Please design the pin by which a crank turns a Geneva wheel in a tap changer. Heights count from the crank's face. The crank is 16 mm thick and has a 10 mm reamed hole for the pin. The wheel, of hardened plate, has slots 17 mm wide that lie between 12 and 24 mm above the face. Another wheel turns across the pin's end at 25 mm. The Geneva wheel needs up to 40 N m, and the pin comes as near as 130 mm to its axis, so it pushes with 310 N. It slides in and out of a slot at each engagement, in oil, and cannot be reached for service. 600 are needed a year.

Sliding in a hardened slot asks for a hard surface, and bending asks for a tough core: 16MnCr5, turned, case hardened, then ground on shank and head.

The head is 16 mm across, which leaves 1 mm of play in the slot. It stands 23 mm high, so it fills 11 mm of the slot's depth and stays 2 mm under the next wheel. The shank measures 10.03 mm for a press fit and is 15 mm long, 1 mm short of the crank's far side.

Under the head a round groove of 0.6 mm radius lets the grinding wheel run out and leaves no sharp notch. It is also the weakest section, 8.8 mm across. The push acts about 18 mm above it: 310 x 18 = 5,600 N mm, or 83 MPa.

The part in build123d (millimetres):

```python
"""Tall drive pin."""

from functools import cache
from build123d import *

PRESS = 0.03
CRANK_T = 16
WHEEL_TO = 32
PIN_D = 16
PIN_SHANK_D = 10
UNDERCUT_R = 0.6
ADD, CUT = Mode.ADD, Mode.SUBTRACT


def up(z):
    return Pos(0, 0, z)


def spin(angle):
    return Rot(0, 0, angle)


def outline(points, plane=Plane.XY):
    """A closed sketch; a third number rounds that corner."""
    with BuildSketch(plane) as sketch:
        Polygon(*[p[:2] for p in points], align=None)
        for x, y, radius in (p for p in points if len(p) == 3):
            fillet(sketch.vertices().sort_by_distance((x, y, 0))[0], radius)
    return sketch.sketch


def turned(points, at=Pos(), arc=(0, 360), mode=ADD):
    """An outline (r, z) revolved."""
    revolve(at * spin(arc[0]) * outline(points, Plane.XZ), Axis.Z.located(at), arc[1] - arc[0], mode=mode)


def stepped(z, *steps, lead=1, edge=0.5):
    """A shaft from z upward through steps (diameter, up to), chamfered at both ends and at its shoulders."""
    points = [(0, z), (steps[0][0] / 2 - lead, z), (steps[0][0] / 2, z + lead)]
    for (d, z), (next_d, _) in zip(steps, steps[1:]):
        low, high, way = min(d, next_d) / 2, max(d, next_d) / 2, 1 if next_d > d else -1
        points += [(low, z), *([(high - edge, z), (high, z + way * edge)] if high - low > 3 * edge > 0 else [(high, z)])][::way]
    d, z = steps[-1]
    turned([*points, (d / 2, z - lead), (d / 2 - lead, z), (0, z)])


def drive_pin(height, shank):
    with BuildPart() as pin:
        stepped(-shank, (PIN_SHANK_D + PRESS, 0), (PIN_D, height), lead=0.5)
        with Locations(up(-UNDERCUT_R)):  # lets the grinding wheel run out, and takes the notch from under the head
            Torus((PIN_SHANK_D + PRESS) / 2, UNDERCUT_R, mode=CUT)
    return pin.part


@cache
def make_tall_drive_pin():
    return drive_pin(WHEEL_TO - CRANK_T / 2 - 1, CRANK_T - 1)


result = make_tall_drive_pin()
```
